The front half of a toy figure's right forearm joins a rear half at y = 0 (x outward from the body's middle, y to the back, heights from the table) and holds an elbow link 5.6 mm thick at x 44.5, from height 70 out through the top at 79.7, with its front face at y −4.1 and a notch there 1.5 mm deep from 71.7 to 73.5; a fist's tang, 1.6 mm thick and 6 mm wide, crossed at x 45.5, height 55.6 by a 2.4 mm pin of the rear half; and the 3 mm peg of a trim on the outer side at 58.8. The fist's thumb lies against the front from y −7.9, between heights 45 and 56, the rear half's 2.2 mm screw comes at x 44.5, height 65.5, and a hand presses the fist with 5 N at height 41; 60,000 a year.

One screw has to hold four pieces together, so link and fist are trapped at the parting plane. The openings for all neighbours start there or in the front face, so a two-plate mould forms the piece in ABS with 2 mm walls, less 0.7 mm under the panel, which leaves 1.3 mm; the thinnest spot is a corner of the cuff beside the link, with about 0.7 mm.

A rib 1.6 mm thick enters the link's notch and keeps the arm from being pulled off. Above it, the slot's end backs the link's front face, but only in the cuff's top, from 78.2 to 79.7; below that the piece is hollow. The hand's 5 N makes about 5 × 31 = 155 N mm at the rib, and so 155 / 6.4 = 24 N on that edge. Over 5.6 × 1.5 mm this is 3 MPa, which ABS bears.

Lower down, a boss takes the end of the rear half's pin after it has crossed the tang. The fist therefore needs neither glue nor a screw.

The thumb lies in a recess with 0.2 mm of play behind it and round its edges, and the wall follows there, 1 mm thick. The play is measured square to each edge, because the thumb's upper edge slopes: corners moved by 0.2 mm along x and z would leave only 0.02 to 0.07 mm above it, less than two mouldings vary, and the thumb could keep the fist from its place on the pin. The screw's boss reaches 1.2 mm into the rear half to line up the seam. The inner side and most of the front carry a panel sunk by 0.7 mm, with two raised bars, as decoration.

CAD program (FreeCAD, mm):

```python
"""Right forearm front. It is drawn as the left one, with x outward, and mirrored at the end, so the result lies at negative x."""

import math
import FreeCAD as App
import Part
from FreeCAD import Vector

DRAFT, SKIN_DRAFT, END_DRAFT, SHUT_DRAFT = 0.7, 2, 1, 3  # ribs and bosses; gloss sides; level ends; where the mould's halves meet
PLAY = 0.1  # on each side of a piece that is shut in
SCREW_D = 2.2
PILOT_D, BOSS_D = 1.7, 4.4
SPIGOT = 1.2  # beyond the parting plane: the boss's end
FOREARM = [(49.8, 40, 53.8, 7.2, 3, 20), (51.5, 38.8, 55.3, 8.9, 3, 18), (56, 38.2, 56.6, 10.3, 3, 12), (63, 37.9, 57.2, 11, 3, 4), (70, 37.8, 56.9, 10.8, 3, -4),
           (73.5, 36.9, 56.4, 10.3, 2.8, -10), (76.2, 38, 55.9, 9, 2.7, -14), (77.6, 39.4, 54.9, 7.2, 2.6, -16)]
FOREARM_LEVELS, FOREARM_X, FOREARM_WALL = [51.8, 53.5, 56, 63, 70, 73.5, 75.6], 47, 2
CUFF = [(75, 39.8, 51, 6.3, 3, 0), (79.8, 39.8, 51, 6.1, 3, 0)]
ARM_X = 44.5
FOREARM_SCREW_Z = 65.5
PANEL, PANEL_DEPTH, PANEL_RIBS = [(34, 52.5), (49.5, 52.5), (50.8, 55), (50.8, 68), (48, 70.8), (34, 72)], 0.7, (57.3, 61.6)
LINK_THICK = 5.6
LINK_BASE = -4.1
LINK_WAIST = (71.7, 73.5)
LINK_NOTCH = 1.5
THUMB, THUMB_Y = [(45, 56), (48, 49.3), (37.5, 45.6), (35, 50)], -7.9
CROSS_Z = 58.8
TANG, TANG_PIN_D, FIST_PIN, CROSS_PEG_D = 1.6, 2.4, (45.5, 55.6), 3  # the fist's tang is pinned in the forearm
X, Y, Z = Vector(1, 0, 0), Vector(0, 1, 0), Vector(0, 0, 1)


def tan(angle):
    return math.tan(math.radians(angle))


def polygon(points):
    """A flat face with the given corners."""
    points = [Vector(*p) for p in points]
    return Part.Face(Part.makePolygon([*points, points[0]]))


def closed(faces):
    """The solid that the faces enclose."""
    shell = Part.makeCompound(faces)
    shell.sewShape()
    return Part.makeSolid(shell.Shells[0])


def block(x, y, z, along="z", draft=0.0):
    """A box between limits. It has these sizes at the first limit of the axis `along`, and widens from there by the draft."""
    k, spans = "xyz".index(along), [x, y, z]
    (u0, u1), (v0, v1) = sorted(spans[(k + 1) % 3]), sorted(spans[(k + 2) % 3])
    ends = []
    for w, g in zip(spans[k], (0, abs(spans[k][1] - spans[k][0]) * tan(draft))):
        corners = [(w, u0 - g, v0 - g), (w, u1 + g, v0 - g), (w, u1 + g, v1 + g), (w, u0 - g, v1 + g)]
        ends.append([tuple(c[(i - k) % 3] for i in range(3)) for c in corners])
    a, b = ends
    return closed([polygon(p) for p in (a, b, *([a[i - 1], a[i], b[i], b[i - 1]] for i in range(4)))])


def rod(at, way, *stations):
    """A round feature along `way`, revolved through stations of (distance, diameter)."""
    outline = [(0, 0, stations[0][0]), *((d / 2, 0, s) for s, d in stations), (0, 0, stations[-1][0])]
    shape = polygon(outline).revolve(Vector(0, 0, 0), Z, 360)
    return shape.transformed(App.Placement(Vector(*at), App.Rotation(Z, way)).toMatrix())


def boss(at, way, length, d=BOSS_D, start=0.0):
    """A drafted boss with its end at `at` and its root along `way`."""
    return rod(at, way, (start, d + 2 * start * tan(DRAFT)), (length, d + 2 * length * tan(DRAFT)))


def pilot(at, way, depth, d=PILOT_D):
    """The cored hole of a thread-forming screw, with its lead-in."""
    return rod(at, way, (-0.5, SCREW_D), (0, SCREW_D), (0.4, d + 0.06), (depth, d + 0.06 - 2 * depth * tan(0.55)))


def spigot(at, way):
    """The end of a boss, which crosses the parting plane into its socket."""
    return rod(at, way, (-0.5, BOSS_D - PLAY), (SPIGOT - 0.3, BOSS_D - PLAY), (SPIGOT, BOSS_D - 0.6))


def graded(rows, step):
    """Rows at even steps, on curves that pass through the given ones and never overshoot them."""
    if len(rows) < 3:
        return list(rows)
    steps = [math.hypot(b[0] - a[0], max(abs(v - u) for u, v in zip(a[1:4], b[1:4]))) for a, b in zip(rows, rows[1:])]
    rates = [[(v - u) / h for u, v in zip(a, b)] for a, b, h in zip(rows, rows[1:], steps)]
    slopes = [rates[0], *([2 * p * q / (p + q) if p * q > 0 else 0 for p, q in zip(a, b)] for a, b in zip(rates, rates[1:])), rates[-1]]
    out, count = [], max(round(sum(steps) / step), 5)
    for i in range(1, count):
        s, k = i * sum(steps) / count, 0
        while s > steps[k]:
            s, k = s - steps[k], k + 1
        t, h = s / steps[k], steps[k]
        out.append(tuple((1 + 2 * t) * (1 - t) ** 2 * a + t * (1 - t) ** 2 * h * p + t * t * (3 - 2 * t) * b + t * t * (t - 1) * h * q
                         for a, b, p, q in zip(rows[k], rows[k + 1], slopes[k], slopes[k + 1])))
    return [rows[0], *out, rows[-1]]


def spline(points, start, end):
    """A smooth cubic edge through the points at parameters 0, 1, 2..., with the given derivatives at its ends."""
    n = len(points) - 1
    poles = [points[0], points[0] + start * (1 / 3), *points[1:-1], points[-1] - end * (1 / 3), points[-1]]
    for _ in range(60):  # settles the inner poles, so that the curve meets every point
        for i in range(1, n):
            a, c = 3 if i == 1 else 2, 3 if i == n - 1 else 2
            b = 12 - a - c
            poles[i + 1] = (points[i] * 12 - poles[i] * a - poles[i + 2] * c) * (1 / b)
    curve = Part.BSplineCurve()
    curve.buildFromPolesMultsKnots(poles, [4, *[1] * (n - 1), 4], [float(i) for i in range(n + 1)], False, 3)
    return curve.toShape()


def arm_place(x, depth, z, rise):
    return Vector(x, -depth, z + rise / 100 * (FOREARM_X - x))


def arch(row, roof=0.0, past=0.0, count=12):
    """The outline of one row. It leans in from the parting plane by the draft; roof slopes an end row."""
    z, u0, u1, depth, n, slope = row
    half, lean = (u1 - u0) / 2, tan(SKIN_DRAFT) * depth
    fine = []
    for k in range(241):
        c, s = math.cos(k * math.pi / 240), math.sin(k * math.pi / 240) ** (2 / n) if 0 < k < 240 else 0
        fine.append(Vector((u0 + u1) / 2 - (half - lean * s) * math.copysign(abs(c) ** (2 / n), c), (depth + past) * s - past, 0))
    run = [0]
    for a, b in zip(fine, fine[1:]):
        run.append(run[-1] + (b - a).Length)
    flat = [fine[0]]
    for k in range(1, count):
        s = run[-1] * k / count
        i = sum(r <= s for r in run) - 1
        flat.append(fine[i] + (fine[i + 1] - fine[i]) * ((s - run[i]) / (run[i + 1] - run[i])))
    flat.append(fine[-1])

    def spot(p):
        return arm_place(p.x, p.y, z + roof * p.y, slope)

    ways = [(spot(p + Vector(turn * lean, depth, 0).normalize() * 0.01) - spot(p)) * (turn * 100 * run[-1] / count) for p, turn in ((flat[0], 1), (flat[-1], -1))]
    return spline([spot(p) for p in flat], *ways)


def half_body(rows, step=2.0, past=0.0):
    """The solid on one side of the parting plane, lofted through the rows; past carries it beyond that plane."""
    rows = graded(rows, step)
    roofs = [tan(END_DRAFT), *[0] * (len(rows) - 2), -tan(END_DRAFT)]
    lines = [arch(r, roof, past) for r, roof in zip(rows, roofs)]
    skin = Part.makeLoft([Part.Wire([e]) for e in lines], False, len(lines) == 2, False, 8).Faces[0]
    ends = [lines[0], lines[-1]]
    chords = [Part.makeLine(e.Vertexes[0].Point, e.Vertexes[-1].Point) for e in ends]
    rim = [e for e in skin.Edges if abs(e.CenterOfMass.y - past) < 1e-3]
    caps = [Part.Face(Part.Wire([e, c])) for e, c in zip(ends, chords)]
    return closed([skin, *caps, Part.Face(Part.Wire([rim[0], chords[0], rim[1], chords[1]]))])


def inset(rows, wall, levels):
    """Rows at the given levels that lie a wall's thickness inside the skin."""
    rows = graded(rows, 1.0)

    def at(z):
        k = min(max(sum(r[0] <= z for r in rows) - 1, 0), len(rows) - 2)
        t = min(max((z - rows[k][0]) / (rows[k + 1][0] - rows[k][0] or 1), 0), 1)
        return [a + (b - a) * t for a, b in zip(rows[k], rows[k + 1])]

    out = []
    for z in levels:
        near = [(at(z + wall * math.sin(a)), wall * math.cos(a)) for a in (k * math.pi / 24 for k in range(-11, 12))]
        out.append((z, max(r[1] + w for r, w in near), min(r[2] - w for r, w in near), min(r[3] - w for r, w in near), *at(z)[4:]))
    return out


def forearm_body(wall, past=0.0):
    """The forearm's skin moved in by wall."""
    levels = [FOREARM[0][0] + wall, *(r[0] for r in FOREARM[1:-1] if r[0] > FOREARM[0][0] + wall + 0.4), FOREARM[-1][0] - wall]
    return half_body(inset(FOREARM, wall, levels), past=past)


def forearm_room():
    room = half_body(inset(FOREARM, FOREARM_WALL, FOREARM_LEVELS), past=1)
    return room.fuse(block((41.5, 49), (1, LINK_BASE - 0.3), (74, CUFF[-1][0] - 1.6), "y", -END_DRAFT)).removeSplitter()


def forearm_notches():
    """Openings in the rim for the link, the fist's tang and the peg of the cross."""
    width, (low, high) = (ARM_X - LINK_THICK / 2 - PLAY, ARM_X + LINK_THICK / 2 + PLAY), LINK_WAIST
    tang, base = (-TANG / 2 - PLAY, 1), LINK_BASE - PLAY
    return [block(width, (base, 1), (high + 1, 82), "y", SHUT_DRAFT), block(width, (base + LINK_NOTCH, 1), (low - 1, high + 1), "y", DRAFT),
            block((FIST_PIN[0] - 3.3, FIST_PIN[0] + 3.3), tang, (47, FIST_PIN[1] + 3.2)), rod((0, 0, CROSS_Z), X, (53, CROSS_PEG_D + PLAY), (60, CROSS_PEG_D + PLAY))]


def thumb_room(gap):
    """Room for the thumb, open to the front, with the gap behind it and square to each of its edges."""
    outline = polygon([(x, THUMB_Y + gap, z) for x, z in THUMB]).makeOffset2D(gap, 2)
    return outline.extrude(Y * -(15 + THUMB_Y + gap))


def panel_slot(z):
    """The gap in the panel that leaves a rib, with a round end."""
    x, r = 37 + 13 / 2 - 1.2, 1.2
    sides = Part.makePolygon([Vector(x, 1, z + r), Vector(37 - 13 / 2, 1, z + r), Vector(37 - 13 / 2, 1, z - r), Vector(x, 1, z - r)])
    end = Part.Arc(Vector(x, 1, z - r), Vector(x + r, 1, z), Vector(x, 1, z + r)).toShape()
    return Part.Face(Part.Wire([*sides.Edges, end])).extrude(Y * -15)


def forearm_half():
    at, pin = (ARM_X, 0, FOREARM_SCREW_Z), (FIST_PIN[0], 0, FIST_PIN[1])
    ribs = [boss(at, -Y, 12, BOSS_D, -2), boss(pin, -Y, 12, BOSS_D + 0.4, -2),
            block((34, 60), (2, -12), (LINK_WAIST[0] + PLAY, LINK_WAIST[1] - PLAY), "y", 0.55)]
    room = forearm_room().cut([*ribs, thumb_room(1.2)])

    panel = polygon([(x, 1, z) for x, z in PANEL]).extrude(Y * -15)
    panel = panel.cut([panel_slot(z) for z in PANEL_RIBS])
    panel = panel.cut(forearm_body(PANEL_DEPTH, past=2))

    half = half_body(FOREARM).cut(panel)
    half = half.fuse(half_body(CUFF)).removeSplitter()
    half = half.cut(room)
    half = half.cut(forearm_notches())
    half = half.cut(thumb_room(0.2))
    half = half.fuse(spigot(at, Y)).removeSplitter()
    half = half.cut([pilot((ARM_X, SPIGOT, FOREARM_SCREW_Z), -Y, 9.5), rod(pin, -Y, (0, TANG_PIN_D + 0.15), (6, TANG_PIN_D))])
    return half.removeSplitter()


part = forearm_half()

result = part.mirror(Vector(0, 0, 0), X)
Part.show(result)
```
